This is the underside of a drone's rotor blade, for a rotor that turns anticlockwise seen from above. Distances count from the mast and from the pitch axis. The surface runs from 640 to 3,540 mm radius. In front it meets a straight nose bar, 22 mm high with a 12 mm tongue, 143 mm ahead of the axis at the root and 358 mm at the tip. The trailing edge follows a line 290 mm behind at the root and 1,125 mm at the tip. A straight, untwisted spar, 55.2 mm wide, has its lower face 41.6 mm below the axis out to 2,900 mm. Foam fills the space ahead of it, and foam ribs with gaps of about 110 mm stand behind it. The rear foam stops ahead of the glued trailing edge and leaves a strip free there, 39 mm wide at the root and about 160 mm near the tip. Beyond the spar's end its place stays empty. The root must stand 11 degrees steeper than the tip. Air pressure reaches about 5 kPa near the tip, and weight behind the axis must be balanced ahead of it. The yearly need is 36.

Every gram behind the pitch axis needs ballast in front, so the skin is only 0.4 mm thick. Foam supports it against the air pressure, except in three places: over the gaps between the rear ribs, where it has to span about 110 mm, beyond the spar's end, where it spans about 65 mm, and behind the rear foam. There a free strip of about 160 mm near the tip is too wide for this sheet. Under the full 5 kPa, bending alone would let it sink about 20 mm and stress it to about 400 MPa, so it would have to hang taut, with a pull of about 8 N on each mm of the trailing edge. Only the upper skin, just as thin, can push back there, and over such a width it buckles below 1 N per mm. So the rear foam's designer is asked to carry it about 120 mm further back near the tip, where there is still room for 3 mm of it, and less toward the root, so that no more than about 45 mm is left free behind it. No blade may be made before the foam reaches that far. The skin's shape already suits the longer foam, because its rear curve runs on unbroken to the glued edge. The sheet then sinks about 0.1 mm and is bent to about 30 MPa, and 6061-T6 yields at 276 MPa. The added foam needs its ballast in front too. Over the rib gaps the sheet also hangs taut, but there the skin beyond holds it on both sides, and it stays near 90 MPa. It is 6061 sheet pressed to shape and bonded on.

The spar and nose bar are straight, so the twist has to come from the tail. The trailing edge sinks steadily toward the root, by 87 mm there, and the twist ends at 2,900 mm radius. From that point outward the blade thins to 18 mm each side of the chord plane.

Across the chord the sheet has five stretches: a land on the nose bar's tongue, a curve, a flat over the spar, a longer curve, and a 15 mm land where it is glued to the upper skin. The flats give the adhesive an even 0.1 mm gap. The tip follows the rotor's circle, with its rear corner clipped and rounded.

CAD program (CadQuery, mm):

```python
"""Bottom skin of the upper rotor's blade. x counts from the blade's root, 640 mm from the mast, and y and z from the pitch axis.
The finished skin lies outside up, turned over about x, so its leading edge is toward -y."""

import math
import cadquery as cq

ROOT_R, TAPER_R, TIP_R, ROOT_CHORD, TIP_CHORD = 640, 2900, 3540, (160, 290), (375, 1125)
TWIST, TIP_HALF, AFT_FULLNESS = 11, 18, 0.3  # the root's chord stands that much steeper than the tip's
TIP_CORNER, TIP_CLIP, TIP_BEND = 175, 42, 20
SKIN_T = 0.4
BOND = 0.1
STRIP_W = 17
NOSE_H = 22
STRIP_TONGUE = 12
TAIL_LAND = 15
SPAR_WEB = 5
SPAR_FLANGE = 8.5
BLOCK = (65, 25)
BLOCK_ROOM = 0.6


def sin(a):
    return math.sin(math.radians(a))


def cos(a):
    return math.cos(math.radians(a))


def tan(a):
    return math.tan(math.radians(a))


SPAR_W, SPAR_H = SPAR_WEB + 2 * (BLOCK[1] + BOND), BLOCK[0] + 2 * (SPAR_FLANGE + BLOCK_ROOM)
BLADE_L, BLADE_HALF, DROOP = TIP_R - ROOT_R, SPAR_H / 2 + BOND + SKIN_T, sum(ROOT_CHORD) * tan(TWIST)
STATIONS = (0, TAPER_R - ROOT_R, BLADE_L)
NOSE_SWEEP, NOSE_SLOPE = math.degrees(math.atan((TIP_CHORD[0] - ROOT_CHORD[0]) / BLADE_L)), NOSE_H / STRIP_W / 4


def skin_edges(x):
    """Where the skin meets the nose strip at a station, and its trailing edge."""
    lead, trail = (root + (tip - root) * x / BLADE_L for root, tip in zip(ROOT_CHORD, TIP_CHORD))
    return lead - STRIP_W / cos(NOSE_SWEEP), -trail


def aerofoil(x, inset, side):
    """The points of the upper or lower face at a station: the land on the nose strip, the fore curve, the flat over the spar, the aft curve,
    the land where the skins meet. The tail sinks toward the root, which twists the blade, and the blade thins beyond the spar's end."""
    (lead, trail), flat, land = skin_edges(x), SPAR_W / 2 + BOND, STRIP_TONGUE / cos(NOSE_SWEEP)
    inboard, outboard = max(1 - x / STATIONS[1], 0), max((x - STATIONS[1]) / (BLADE_L - STATIONS[1]), 0)
    half, rise, tail = BLADE_HALF + (TIP_HALF - BLADE_HALF) * outboard, NOSE_SLOPE * STRIP_TONGUE, SKIN_T + BOND / 2 - side * DROOP * inboard
    fore = [(lead, NOSE_H / 2), (lead - land, NOSE_H / 2 + rise), (lead - land * (half - NOSE_H / 2) / rise, half), (flat, half)]
    aft = [(-flat, half), (AFT_FULLNESS * (trail + flat) - flat, half), (trail + TAIL_LAND, tail + side * inboard * TAIL_LAND * tan(2 * TWIST)), (trail, tail)]
    return [cq.Vector(x, y, side * (z - inset)) for y, z in fore + aft]


def crest(x, inset, side=1):
    p = aerofoil(x, inset, side)
    return [
        cq.Edge.makeLine(p[0], p[1]),
        cq.Edge.makeBezier(p[1:4]),
        cq.Edge.makeLine(p[3], p[4]),
        cq.Edge.makeBezier(p[4:7]),
        cq.Edge.makeLine(p[6], p[7]),
    ]


def between(first, second):
    """The outline that two runs of edges close."""
    tail = cq.Edge.makeLine(first[-1].endPoint(), second[-1].endPoint())
    nose = cq.Edge.makeLine(second[0].startPoint(), first[0].startPoint())
    return cq.Wire.assembleEdges([*first, tail, *second[::-1], nose])


def tip_corner():
    """Where the tip's arc ends, and the way on from there across the clipped trailing corner."""
    y = TIP_CORNER - TIP_CHORD[1]
    return cq.Vector(math.sqrt(TIP_R**2 - y**2) - ROOT_R, y), cq.Vector(-sin(TIP_CLIP), -cos(TIP_CLIP))


def planform():
    """All that lies inboard of the tip, seen from above."""
    corner, way = tip_corner()
    clip_end = corner + way * 300
    front = TIP_CHORD[0] + 100
    return (
        cq.Workplane("XY")
        .moveTo(-100, front)
        .lineTo(math.sqrt(TIP_R**2 - front**2) - ROOT_R, front)
        .threePointArc((BLADE_L, 0), (corner.x, corner.y))
        .lineTo(clip_end.x, clip_end.y)
        .lineTo(-100, clip_end.y)
        .close()
        .extrude(2 * SPAR_H, both=True)
        .edges(cq.selectors.NearestToPointSelector((corner.x, corner.y, 0)))
        .fillet(TIP_BEND)
    )


side = -1

sheet = cq.Solid.makeLoft([between(crest(x, 0, side), crest(x, SKIN_T, side)) for x in STATIONS], True)

result = cq.Workplane(obj=sheet).intersect(planform()).rotate((0, 0, 0), (1, 0, 0), 180)
```
